On each rear arm of a quadcopter, three motor wires lie side by side on the flat top face and need shielding from branches and stones. The wires are 2.2 mm thick at 2.3 mm pitch, and the arm is 14 mm wide. Measured along the arm from its outer clamp screw, a 3 mm thick plate ends at 9.1 mm, where the wires step down to the arm, and the motor's axis stands at 169 mm with a turning shell of 17.6 mm radius. Pilots must be able to take the shield off to change an arm. Yearly need: 6,000.

The shield has one section over its whole length, so it is an extruded PVC channel sawn to size. PVC insulates, gives under a knock and is cheap by the metre; 6,000 pieces need about 760 m a year.

The wires are 2 x 2.3 + 2.2 = 6.8 mm wide together. The channel is 7.2 mm wide inside and 3 mm high, which leaves 0.2 mm on each side and some height for wires that don't lie flat. With 1 mm walls it is 9.2 x 4 mm outside, and its top edges are bevelled.

It runs from 20 to 146 mm, so it is 126 mm long. The start leaves the wires 10.9 mm to come down from the plate, and the end stays 5.4 mm short of the motor's shell. Adhesive tape under the two 1 mm edges holds it, and it peels off without tools.

The model, in build123d:

```python
"""Rear wire cover. x runs out along the arm from the cover's inner end, 20 mm from the outer clamp screw; z = 0 is the arm's top face."""

import math
from build123d import *

REAR_MOTOR = (150, 117.5)
REAR_EAR = (33, -4.5)
REAR_SPAN = math.dist(REAR_EAR, REAR_MOTOR)
COVER_W = 9.2
COVER_H = 4
COVER_WALL = 1
COVER_START = 20
COVER_END = 23


def whole(half):
    """A symmetric outline from its left half."""
    return half + [(-x, y) for x, y in reversed(half)]


def outline(points, plane=Plane.XY, radius=0):
    """A polygon on a plane, with its corners rounded."""
    turn = sum(p[0] * q[1] - q[0] * p[1] for p, q in zip(points, points[1:] + points[:1]))
    with BuildSketch(plane) as sketch:
        Polygon(*(points if turn > 0 else points[::-1]), align=None)
        if radius:
            fillet(sketch.vertices(), radius)
    return sketch.sketch


def side(x):
    """The plane square to the channel's length at x."""
    return Plane.YZ.offset(x)


def cover_section():
    half, inner, roof = COVER_W / 2, COVER_W / 2 - COVER_WALL, COVER_H - COVER_WALL
    return whole([(half - 1.2, COVER_H), (half, COVER_H - 1.2), (half, 0), (inner, 0), (inner, roof - 0.7), (inner - 0.7, roof)])


length = round(REAR_SPAN) - COVER_START - COVER_END

with BuildPart() as channel:
    extrude(outline(cover_section(), side(0)), length)

result = channel.part
```
